Behind a robot arm's base, this housing encloses wiring and backup cells and takes the pull of heavy plugs; it must keep out a 1 mm wire, and 800 are needed a year. The base's flat rear face is the datum, with M4 threads 66 mm each side of centre at 9, 85 and 178 mm above the floor; from 154 mm up, a cell tray slopes down and back at 41° to 58 mm behind the face, with cells 18 mm high on it, under a removable lid of 95 x 116 mm. The rear carries a socket plate of 108 x 74 mm, centred 75 mm up, whose two sockets reach 9 mm in, and three hose unions with 7 mm of thread (M14, M14, M16) at -40, -15 and +32 mm, 24 mm up; one side carries a port block on M3 screws, 31.5 mm back at 26 and 69 mm up, and 15.5 mm back at 47.5 mm.

So many faces at different angles would make a folded box of many welded pieces. One A356 sand casting gives them all, with its open back toward the base for the core.

The top slopes at 41°, parallel to the tray and 27 mm above it. Its 7 mm land still clears the cells by 2.5 mm, and the opening in it lets them be changed from above. The rear face lies 81 mm back, which leaves about 16 mm between the tray's end and the land for the harness.

Plain walls are 4.5 mm thick with 1.5° of draft. Lid seat and rear face are 7 mm thick, because they hold the threads, and the unions' threads are 7 mm long. A window of 92 x 60 mm lets both sockets through behind their plate. Round the six fixing screws the walls step in and leave a 6 mm flange, so the screws go straight in from behind. Only seats, windows and holes are machined.

The model, in FreeCAD:

```python
"""Connector box."""

import math
import FreeCAD as App
import Part
from FreeCAD import Vector

STOCK = 2.5
CLEARANCE = {3: 3.4, 4: 4.5, 5: 5.5, 6: 6.6, 8: 9}
REAR_HALF = 72
BOX_DEEP, BOX_Z, BOX_WALL, BOX_LAND, BOX_FLANGE, BOX_BLEND = 81, (2, 185), 4.5, 7, 6, 6
BOX_SCREWS = (66, (9, 85, 178))
SLOPE_START, SLOPE = 8, 41
LID_SCREWS = ((8, 89), 52)
LID_OPENING = (14, -54, 83, 47)
SOCKET_WINDOW = (-46, 43, 46, 103)
SOCKET_PLATE_SCREWS = ((50, 42), (-50, 42), (50, 108), (0, 108), (-50, 108))
AIR_PORTS, AIR_PORT_Z = ((-40, 14, 6), (-15, 14, 6), (32, 16, 8)), 24  # y, thread, hose
BOX_DRAFT = 1.5
PORT_BLOCK_SCREWS = ((-34, 26), (-34, 69), (-18, 47.5))
X, Y, Z = Vector(1, 0, 0), Vector(0, 1, 0), Vector(0, 0, 1)
SIDES = (1, -1)
ON_SLOPE = App.Placement(Vector(SLOPE_START, 0, BOX_Z[1]), App.Rotation(Y, SLOPE))
ON_BOX_SIDE = App.Placement(Vector(-STOCK, REAR_HALF, 0), App.Rotation(Z, -BOX_DRAFT)) * App.Placement(Vector(), App.Rotation(-X, Z, Y, "ZXY"))


def pairs(across, along):
    """Points on both sides of the second axis."""
    return [(side * across, v) for v in along for side in SIDES]


def rows(along, across):
    """Points on both sides of the first axis."""
    return [(u, v) for v, u in pairs(across, along)]


def on_x(x, points):
    return [Vector(x, y, z) for y, z in points]


def within(frame, points):
    return [frame.multVec(Vector(u, v, 0)) for u, v in points]


def way(frame, direction):
    return frame.Rotation.multVec(direction)


def plane_x(x):
    """A frame with its x along Y, its y along Z and its z along X."""
    return App.Placement(Vector(x, 0, 0), App.Rotation(Y, Z, X, "ZXY"))


def offset(frame, by):
    return frame * App.Placement(Vector(0, 0, by), App.Rotation())


def grown(box, by):
    return box[0] - by, box[1] - by, box[2] + by, box[3] + by


def oblong(box, radius=0, z=0):
    """A rectangular wire at height z, with rounded corners if a radius is given."""
    u0, v0, u1, v1 = box
    if not radius:
        return Part.makePolygon([Vector(u0, v0, z), Vector(u1, v0, z), Vector(u1, v1, z), Vector(u0, v1, z), Vector(u0, v0, z)])
    a, b, c, d = grown(box, -radius)
    return Part.Wire([
        Part.makeLine(Vector(a, v0, z), Vector(c, v0, z)),
        Part.makeCircle(radius, Vector(c, b, z), Z, 270, 360),
        Part.makeLine(Vector(u1, b, z), Vector(u1, d, z)),
        Part.makeCircle(radius, Vector(c, d, z), Z, 0, 90),
        Part.makeLine(Vector(c, v1, z), Vector(a, v1, z)),
        Part.makeCircle(radius, Vector(a, d, z), Z, 90, 180),
        Part.makeLine(Vector(u0, d, z), Vector(u0, b, z)),
        Part.makeCircle(radius, Vector(a, b, z), Z, 180, 270),
    ])


def prism(box, frame, height, radius=0, taper=0):
    """An oblong extruded along the z axis of frame; taper narrows it on the way."""
    if taper:
        by = height * math.tan(math.radians(taper))
        far = oblong(grown(box, -by), radius - by if radius else 0, height)
        body = Part.makeLoft([oblong(box, radius), far], True, True)
    else:
        body = Part.Face(oblong(box, radius)).extrude(Z * height)
    body.Placement = frame
    return body


def drilled(d, points, out, depth):
    """Through holes, going in against out."""
    return [Part.makeCylinder(d / 2, depth + 1.5, point + out, -out) for point in points]


def box_form(wall, land):
    """The connector box's outside (no wall, land = -2), or its inside."""
    root, plan = plane_x(-STOCK), (-REAR_HALF, BOX_Z[0], REAR_HALF, BOX_Z[1] + 0.5)
    form = prism(grown(plan, -wall), root, BOX_DEEP + STOCK - land, taper=BOX_DRAFT)
    form = form.cut(prism((-50, -90, 150, 90), offset(ON_SLOPE, -land), 80))
    for side in SIDES:
        corners = [(55, REAR_HALF - wall), (90, REAR_HALF - wall - 9), (90, 80), (55, 80), (55, REAR_HALF - wall)]
        wire = Part.makePolygon([Vector(x, side * y, 0) for x, y in corners])
        form = form.cut(Part.Face(wire).extrude(Z * 200))
    form = form.removeSplitter()
    if not wall:
        form = form.makeFillet(BOX_BLEND, [edge for edge in form.Edges if min(v.X for v in edge.Vertexes) > 0 and edge.CenterOfMass.z < BOX_Z[1] - 10])
    form = form.common(prism(grown(plan, -wall), root, 100, 6, BOX_DRAFT)).removeSplitter()
    for y, z in pairs(*BOX_SCREWS):
        low, high = z - (30 if z < 20 else 5.5), z + (30 if z > 170 else 5.5)
        inner, outer = sorted((y - math.copysign(5.5, y), y * 1.5))
        start = -STOCK if wall else BOX_FLANGE
        form = form.cut(prism(grown((inner, low, outer, high), wall), plane_x(start), 90, 5 + wall, -1.5))
    return form.removeSplitter()


slope_out, side_out = way(ON_SLOPE, Z), way(ON_BOX_SIDE, Z)

CONNECTOR_BOX_CUTS = [
    # flange
    prism((-80, -5, 80, 195), plane_x(-4), 4),
    # box screws
    *drilled(CLEARANCE[4], on_x(0, pairs(*BOX_SCREWS)), -X, BOX_FLANGE),
    # rear face
    prism((-75, 0, 75, 130), plane_x(BOX_DEEP), 3),
    # socket window
    prism(SOCKET_WINDOW, plane_x(BOX_DEEP - BOX_LAND - 1), BOX_LAND + 1, 5.5),
    # socket plate screws
    *drilled(3, on_x(BOX_DEEP, SOCKET_PLATE_SCREWS), X, BOX_LAND),
    # air ports
    *[hole for y, size, _ in AIR_PORTS for hole in drilled(size, [Vector(BOX_DEEP, y, AIR_PORT_Z)], X, BOX_LAND)],
    # lid seat
    prism((-4, -75, 102, 75), ON_SLOPE, 3),
    # lid opening
    prism(LID_OPENING, offset(ON_SLOPE, -BOX_LAND - 1), BOX_LAND + 1, 5.5),
    # lid screws
    *drilled(4, within(ON_SLOPE, rows(*LID_SCREWS)), slope_out, BOX_LAND + 2),
]
# port block screws
BOX_SIDE_CUTS = drilled(3, within(ON_BOX_SIDE, PORT_BLOCK_SCREWS), side_out, BOX_WALL)

box = box_form(0, -2).cut(box_form(BOX_WALL, BOX_LAND))
for cut in CONNECTOR_BOX_CUTS + BOX_SIDE_CUTS:
    box = box.cut(cut)

result = box.removeSplitter()
Part.show(result)
```
